A quadcopter's battery rides on this deck. Origin at the aircraft's centre, nose toward −y, mm.

- Pack: up to 200 x 90 mm, 3 kg, on 3 mm soft pads. It presses with 60 N at 2 g.
- Two straps, 25 wide and 1.5 thick, centred at y 13 and −19.5, pass round the deck and the pack.
- Below, threaded M3 spacers stand at (±17.5, 54.5), (±13, −54.5), (±13, 115) and (±15, −151).
- Two 3 mm upright camera cheeks at x ±11 end in tabs 7 long, at y −120.5 and −135.5. The deck must hold them in place.
- The deck comes off for every repair of the electronics.
- Quantity: 2,000 a year, at low cost and without tooling.

The deck is a flat plate under a modest load, so I rout it from 3 mm phenolic laminate. If the full 60 N stood midway between the spacers, 109 mm apart, the solid 62 mm middle would see 60 x 109 / 4 / (62 x 3² / 6) = 18 MPa. That leaves ample strength.

Each strap drops through a cut-out on either side. The cut-out's inner edge steps in to x = 31 over a length of 27 mm, so the 25 mm strap seats there and can't creep along the deck. Outside the cut-outs a rail, 3.5 mm wide at its narrowest, runs along each edge. The deck is 83 mm wide over these rails and narrows at nose and tail.

Eight 3.2 mm holes match the spacers, so eight screws free the deck. The cheeks' tabs enter slots with 0.1 mm play, whose widened ends clear the cutter's radius. There are two spare holes near the nose.

CAD program (build123d, mm):

```python
"""Top plate."""

import math
from build123d import *

M3_CLEAR = 3.2
PLATE_T = 3
TOP_OUTLINE = [(5, -152, 3), (10.5, -157.5, 2), (17.5, -157.5, 4), (23.5, -140, 10), (23.5, -117, 5), (26, -110, 5),
               (27, -101.5, 4), (30.5, -95.5, 4), (31, -86.5, 3), (41.5, -71, 4), (41.5, -15.5, 2), (38.5, -8.5, 2),
               (38.5, -0.5, 2), (41.5, 5, 2), (41.5, 57, 4), (20.5, 82, 5), (20.5, 119.5, 5), (9, 119.5, 4), (4, 115, 5)]
STRAP_SEAT, SLIT_EDGE = 31, 33.5  # the straps' slits lie between them
RAIL_SLOTS = [
    [(32.5, 62, 1.2), (38, 55.5, 2), (38, 13, 2), (SLIT_EDGE, 6.5, 1), (SLIT_EDGE, -0.5, 1.1), (STRAP_SEAT, -0.5, 1.1), (STRAP_SEAT, 26.5, 1.1), (32.5, 28, 1)],
    [(32, -75, 1.2), (37.5, -66, 2), (37.5, -20, 2), (SLIT_EDGE, -13, 1), (SLIT_EDGE, -6, 1.1), (STRAP_SEAT, -6, 1.1), (STRAP_SEAT, -33, 1.1), (32, -34.5, 1)],
]
SHORT_POSTS = [(17.5, 54.5), (13, -54.5)]
TAIL_POST, NOSE_POST = (13, 115), (15, -151)
SPARE_HOLES = [(13, -109)]
CAMERA_W = 19  # the standard 19 mm micro camera seat
CHEEK_X = (CAMERA_W + PLATE_T) / 2
TAB_Y, TAB_L, TAB_PLAY = (-120.5, -135.5), 7, 0.1
SLOT_RELIEF = 1.6


def rounded(corners):
    """A polygon of (x, y, corner radius)."""
    points, ends = [Vector(x, y) for x, y, _ in corners], []
    with BuildSketch() as shape:
        with BuildLine():
            for k, (point, (_, _, radius)) in enumerate(zip(points, corners)):
                come, go = (point - points[k - 1]).normalized(), (points[(k + 1) % len(points)] - point).normalized()
                reach = radius * math.tan(math.radians(come.get_angle(go)) / 2)
                ends.append((point - come * reach, point + go * reach))
                if radius:
                    TangentArc(*ends[k], tangent=come)
            for k in range(len(ends)):
                Line(ends[k - 1][1], ends[k][0])
        make_face()
    return shape.sketch


def left_and_right(points):
    return points + [(-x, *rest) for x, *rest in reversed(points)]


def tab_slots():
    """Slots for the cheeks' tabs, relieved at both ends."""
    with BuildSketch() as slots:
        with Locations(*left_and_right([(CHEEK_X, y) for y in TAB_Y])):
            Rectangle(PLATE_T + TAB_PLAY, TAB_L + TAB_PLAY - SLOT_RELIEF)
            with GridLocations(0, TAB_L + TAB_PLAY - SLOT_RELIEF, 1, 2):
                SlotCenterToCenter(PLATE_T + TAB_PLAY, SLOT_RELIEF)
    return slots.sketch


with BuildPart() as plate:
    extrude(rounded(left_and_right(TOP_OUTLINE)), PLATE_T)
    for slot in RAIL_SLOTS:
        for side in (1, -1):
            extrude(rounded([(side * x, y, r) for x, y, r in slot]), PLATE_T, mode=Mode.SUBTRACT)
    extrude(tab_slots(), PLATE_T, mode=Mode.SUBTRACT)
    with Locations(*left_and_right([*SHORT_POSTS, TAIL_POST, NOSE_POST, *SPARE_HOLES])):
        Hole(M3_CLEAR / 2)

result = plate.part
```
